- Carries the turret of a manipulator arm on top of a tracked vehicle's hull.
- Datum: the turret's axis, y forward.
- The turret's bearing housing hangs through it. It has a 119.9 spigot, a 184 flange on top, and eight M8 screws on a 160 circle, the first at 22.5°, that reach 7.9 below the flange.
- Two cross members 12.7 thick support it from below at y -120 and 123, each with M6 threads at x ±45 and ±130.
- Foam under its edge seals against hull walls at x ±185 and y 160.
- A hood encloses it: inside 416.2 wide, front wall at y 163.1, back wall at y -131.1. The rear edge must squeeze a 3 mm foam strip to 2.1 against that back wall.
- Worst load: 260 Nm of tilting moment and 0.4 kN of weight.
- Needed: five a year, and light.

Between the two cross members the plate works as a short, wide beam. The tilting moment gives 260 / 0.243 = 1.07 kN at each support, plus 0.2 from the weight. At the housing flange's edge, 31 mm from a support, that bends it with 39 Nm. About 249 mm of its width has the full thickness there, so 9.53 mm of 6061-T6 sees about 10 MPa.

Thickness is really set by the threads: M8 screws reach 7.9 mm in, a little over six pitches, and the worst one pulls 4 x 260 / (8 x 0.16) = 0.8 kN.

The plate is 415.2 x 291.6 mm, half a millimetre clear of the hood at front and sides. Its rear edge at y -129 squeezes the foam as asked.

The outline is laser-cut. The 120 H7 register is then bored, since a laser edge won't centre a bearing. Two pockets 83 x 200 mm, 6 deep, lie outboard of the flange and save about 0.5 kg. They leave a 3.53 mm floor, so the deck stays closed.

CAD program (build123d, mm):

```python
"""Deck plate. Round the turret's axis."""

import math
from build123d import *

CLEARANCE = {3: 3.4, 4: 4.5, 5: 5.5, 6: 6.6, 8: 9.0, 10: 11.0}
LEAD_IN = 0.5  # chamfer at the mouth of a milled seat or a reamed hole
STEP_Y = -168
DECK_PLATE_T = 9.53
DECK_PLATE_BACK = STEP_Y + 4
BULKHEAD_Y = (-155, 88)
BULKHEAD_SCREWS = (-130, -45, 45, 130)
DECK_POCKET_X, DECK_POCKET_HALF, DECK_POCKET_DEEP = (112, 195), 100, 6
COVER_T = 1.9
HOOD_X = 210
HOOD_FRONT = 130
TURRET_Y = -35
REGISTER_D = 120
REGISTER_BOLTS = 160
HIGH = (Align.CENTER, Align.CENTER, Align.MAX)


def polar(radius, angle):
    return radius * math.cos(math.radians(angle)), radius * math.sin(math.radians(angle))


def circle_of(diameter, count, start=0):
    return [polar(diameter / 2, start + k * 360 / count) for k in range(count)]


def on_top(spots, z):
    return [Pos(x, y, z) for x, y in spots]


def outline(points, radius=0):
    """A polygon whose corners are rounded by radius, or by a third number in the point."""
    points = points if sum(a[0] * b[1] - a[1] * b[0] for a, b in zip(points, points[1:] + points[:1])) > 0 else points[::-1]
    face = Face(Wire.make_polygon([p[:2] for p in points]))
    for p in points:
        if r := p[2] if len(p) > 2 else radius:
            face = face.fillet_2d(r, [face.vertices().sort_by_distance(p[:2])[0]])
    return face


def drill(d, places, depth):
    """Holes that run in from each place, against its z."""
    with Locations(*places):
        Cylinder(d / 2, depth, align=HIGH, mode=Mode.SUBTRACT)


def bore(d, places, depth):
    """Holes with a lead-in, for what is pressed or pushed in."""
    drill(d, places, depth)
    with Locations(*places):
        Cone(d / 2, d / 2 + LEAD_IN, LEAD_IN, align=HIGH, mode=Mode.SUBTRACT)


def pocket(face, top, depth):
    extrude(Pos(0, 0, top) * face, amount=depth, dir=(0, 0, -1), mode=Mode.SUBTRACT)


def window(left, right, low, high):
    return outline([(left, low), (right, low), (right, high), (left, high)], 10)


def plate(face, thickness, z=0):
    extrude(Pos(0, 0, z) * face, amount=thickness, dir=(0, 0, 1))


x, front, rear = HOOD_X - COVER_T - 0.5, HOOD_FRONT - COVER_T - 0.5 - TURRET_Y, DECK_PLATE_BACK - TURRET_Y
with BuildPart() as deck:
    plate(outline([(x, rear), (x, front), (-x, front), (-x, rear)], 5), DECK_PLATE_T)
    bore(REGISTER_D, [Pos(0, 0, DECK_PLATE_T)], DECK_PLATE_T)  # H7 register
    for side in (-1, 1):
        pocket(window(*(side * x for x in DECK_POCKET_X), -DECK_POCKET_HALF, DECK_POCKET_HALF), DECK_PLATE_T, DECK_POCKET_DEEP)
    drill(8, on_top(circle_of(REGISTER_BOLTS, 8, 22.5), DECK_PLATE_T), DECK_PLATE_T)
    drill(CLEARANCE[6], on_top([(x, y - TURRET_Y) for x in BULKHEAD_SCREWS for y in BULKHEAD_Y], DECK_PLATE_T), DECK_PLATE_T)

result = deck.part
```
